A stepper motor that drives a lead screw needs its front bearing loaded so that the rotor has no more than 0.02 mm of end play, whatever the length of the parts behind it. The piece turns in an M17 x 0.5 thread in the motor's front cap and presses a wave washer, 15.6 mm outside and 12 mm inside, onto the bearing's outer ring; it then holds 135 N of forward thrust. Taking the washer's front as datum, the rotor's shaft stands 0.08 mm forward of it, the bearing's turning inner ring is 10.6 mm across, the 6.35 mm screw passes through the middle, the cap's thread ends 0.6 mm forward, and the cap's front edge is 4.53 mm forward. It is set from the front before the screw goes in, and 2,000 are fitted a year.

End play of 0.02 mm calls for a fine adjustment. With a 0.5 mm pitch, the ring is run down until the washer is flat and turned back 15 degrees, which is 0.02 mm. Thread locker in the cap's thread then holds it there, as the washer's light push alone would let it creep.

Brass C360 turns and threads cleanly and runs smoothly in an aluminium cap. The ring is 4.2 mm long, so it ends 0.33 mm inside the cap's edge. A plain nose of 15.6 mm, 1.1 mm long, reaches past the thread and covers the washer's full width.

Inside 12 mm the nose is relieved by 0.8 mm, which keeps it off the turning inner ring and the end of the shaft. The 8 mm bore leaves 0.8 mm round the screw. Two holes, 2 mm wide and 2 mm deep on a 12.4 mm circle, take a pin spanner; they are drilled in a jig after turning.

The part in CadQuery (millimetres):

```python
"""Preload ring. Its nose at z = 0 presses the wave washer on the front bearing's outer ring."""

import cadquery as cq

EDGE = 0.3  # chamfer at the start of the thread, beside the nose
RING_D = 17
RING_L = 4.2
RING_NOSE = 1.1
RING_NOSE_D = 15.6
RING_BORE = 8
RING_RECESS = 0.8  # clears the bearing's inner ring and the shaft
RING_PIN_D, RING_PIN_PCD, RING_PIN_DEPTH = 2, 12.4, 2  # for a pin spanner
WASHER_BORE = 12

result = (
    cq.Workplane("XZ")
    .polyline([
        (RING_BORE / 2, RING_RECESS),
        (WASHER_BORE / 2, RING_RECESS),
        (WASHER_BORE / 2, 0),
        (RING_NOSE_D / 2, 0),
        (RING_NOSE_D / 2, RING_NOSE),
        (RING_D / 2 - EDGE, RING_NOSE),
        (RING_D / 2, RING_NOSE + EDGE),
        (RING_D / 2, RING_L),
        (RING_BORE / 2, RING_L),
    ])
    .close()
    .revolve(360, (0, 0, 0), (0, 1, 0))
    .faces(">Z")
    .workplane(origin=(0, 0, 0))
    .polarArray(RING_PIN_PCD / 2, 0, 360, 2)
    .hole(RING_PIN_D, RING_PIN_DEPTH)
)
```
